- Lid over an access window in a robot's forearm; behind it are the screws of a joint, reached only for assembly and repair.
- It lies in an oval recess, 96.6 x 82.6 mm. The window in it is 80 x 60 mm.
- The forearm's surface is crowned across the short axis: at that axis's ends the recess is only about 2.4 mm deep.
- Two M3 threads in the recess floor, on the short axis, 35.5 mm either side of the centre.
- A soft gasket lies between lid and floor; spacers at the screws hold that gap at 1 mm.
- The lid must press the gasket evenly all round, for IP54.
- People brush against the forearm: nothing may stand proud of the lid. It is in plain view and should be black.
- 1,000 a year.

With only two screws, the ends of the long axis lie about 60 mm from the nearest one. A plastic lid of the same thickness would bend some thirty times as much there, so I use 3 mm 5052 aluminium.

The shape is a plain flat oval, 96 x 82 mm, which leaves 0.3 mm all round in the recess. It is laser-cut, countersunk, rounded along its top edge with a milling cutter and anodised black, and needs no mould.

The M3 countersunk heads sit flush. Their cone goes 1.7 mm deep, so 1.3 mm of straight hole remains under it, and about 2 mm of metal is left between head and edge. The lid is symmetrical, so it fits either way round.

The lid's top lies 4 mm above the recess floor, so at the ends of the short axis it stands about 1.6 mm proud of the forearm. A square, laser-cut edge there could scratch anyone who brushes against it, so the top edge is rounded to a 1 mm radius all round; that still leaves 1.1 mm of flat beside the screw heads.

The part in build123d (millimetres):

```python
"""Hatch. Oval lid over the screws of J4; aluminium, since two screws must press its gasket all round."""

import math
from build123d import *

HATCH_SIZE = (48, 41)
HATCH_T = 3
HATCH_SCREW = 35.5
HATCH_ROUND = 1  # radius of the top edge, which people brush against
THREADS = {2: (0.4, 2.4, 3.8, 1.5), 2.5: (0.45, 2.9, 4.5, 2), 3: (0.5, 3.4, 5.5, 2.5), 4: (0.7, 4.5, 7, 3), 5: (0.8, 5.5, 8.5, 4),
           6: (1, 6.6, 10, 5), 8: (1.25, 9, 13, 6)}
SUNK_HEAD = 6.72  # ISO 10642 M3


def polar(r, angle):
    return r * math.cos(math.radians(angle)), r * math.sin(math.radians(angle))


def circle(r, count, start=0):
    return [polar(r, start + k * 360 / count) for k in range(count)]


HATCH_HOLES = circle(HATCH_SCREW, 2, 90)


def chamfered(profile):
    """The points of a half section; a third number chamfers that corner."""
    points = []
    for before, (r, z, *size), after in zip(profile[-1:] + profile, profile, profile[1:] + profile[:1]):
        for other in (before, after) if size else ():
            step = size[0] / math.dist((r, z), other[:2])
            points.append((r + (other[0] - r) * step, z + (other[1] - z) * step))
        if not size:
            points.append((r, z))
    return points


def half_section(profile):
    with BuildSketch(Plane.XZ) as sketch:
        with BuildLine():
            Polyline(chamfered(profile), close=True)
        make_face()
    return sketch.sketch


def turned(profile):
    with BuildPart() as part:
        revolve(half_section(profile), Axis.Z)
    return part.part


def countersunk(points, face, thickness, place=Location()):
    """Holes for M3 countersunk screws that enter at face; a negative thickness runs toward -Z."""
    way, r = math.copysign(1, thickness), THREADS[3][1] / 2
    sink = turned([(0, face), (SUNK_HEAD / 2, face), (r, face + way * (SUNK_HEAD / 2 - r)), (r, face + thickness), (0, face + thickness)])
    with Locations(*[place * Pos(x, y) for x, y in points]):
        add(sink, mode=Mode.SUBTRACT)


with BuildPart() as hatch:
    with BuildSketch():
        Ellipse(*HATCH_SIZE)
    extrude(amount=HATCH_T)
    fillet(hatch.faces().sort_by(Axis.Z)[-1].edges(), HATCH_ROUND)
    countersunk(HATCH_HOLES, HATCH_T, -HATCH_T)

result = hatch.part
```
